The arm of a 9 MHz sounding aerial, fed with up to 200 W, must stand on the spacecraft's metal structure without touching it electrically. Design the support at its root.

From the metal seat, the arm's axis lies 129 mm up and runs horizontally outward. The arm begins with an aluminium collar, 50 mm wide, whose socket is 40.1 mm across and 40 deep; its end face butts against your part. The collar reaches 26 mm below the axis. The seat has four clear holes for M5, at ±26 mm along the arm and ±15 across it, with nuts on top that need a spanner.

When the arm snaps open, its rebound bends the root in the vertical plane with about 46 N·m. The part sees vacuum and 100 °C either way. Two are needed a year.

Post, foot and spigot come from one block of phenolic laminate. It insulates, mills cleanly, and is far tougher than a ceramic under a sudden jolt. For two pieces a mould makes no sense.

The spigot is 40 mm in diameter and 39 long, so it fills the collar's socket with a glue line of 0.05 mm, and the collar meets the post before the spigot bottoms. Under 46 N·m it sees 46,000/6,283 = 7 MPa.

The post is 50 mm wide, like the collar, and 30 thick: 46,000/(50 x 30²/6) = 6 MPa. Its top is rounded about the arm's axis. About 85 mm remains between the collar and the nuts below it.

The foot is 70 x 50 mm and 12 thick. It reaches 20 mm beyond the post on both sides, so that the nuts sit clear of it. A pair of screws pulls with about 0.9 kN, which bends the foot with some 8 MPa at the post.

The part in FreeCAD (millimetres):

```python
"""Root insulator."""

import FreeCAD as App
import Part
from FreeCAD import Vector

CLEAR = {3: 3.4, 4: 4.5, 5: 5.5, 8: 9}
DIPOLE_Z = 3230
DIPOLE_D = 40
COLLAR_L = 50
COLLAR_W = 50
COLLAR_END = 10
CRADLE_Z = 3090
CRADLE_T = 3
SOLE_T = 8
INSULATOR_T, INSULATOR_FOOT, INSULATOR_SCREW = 30, (70, 12), (26, 15)


def four(u, v):
    return [(a * u, b * v) for a in (-1, 1) for b in (-1, 1)]


INSULATOR_H = DIPOLE_Z - CRADLE_Z - CRADLE_T - SOLE_T

x, r = -INSULATOR_T / 2, COLLAR_W / 2
sides = Part.makePolygon([
    Vector(x, r, INSULATOR_H),
    Vector(x, r, 0),
    Vector(x, -r, 0),
    Vector(x, -r, INSULATOR_H),
])
top = Part.Arc(
    Vector(x, -r, INSULATOR_H),
    Vector(x, 0, INSULATOR_H + r),
    Vector(x, r, INSULATOR_H),
).toShape()
post = Part.Face(Part.Wire(sides.Edges + [top])).extrude(Vector(INSULATOR_T, 0, 0))

foot = Part.makeBox(
    INSULATOR_FOOT[0], COLLAR_W, INSULATOR_FOOT[1],
    Vector(-INSULATOR_FOOT[0] / 2, -COLLAR_W / 2, 0),
)
spigot = Part.makeCylinder(
    DIPOLE_D / 2, COLLAR_L - COLLAR_END - 1,
    Vector(INSULATOR_T / 2, 0, INSULATOR_H), Vector(1, 0, 0),
)
holes = [
    Part.makeCylinder(CLEAR[5] / 2, INSULATOR_FOOT[1] + 2, Vector(u, v, -1))
    for u, v in four(*INSULATOR_SCREW)
]

post = post.multiFuse([foot, spigot]).cut(holes).removeSplitter()

result = post
Part.show(result)
```
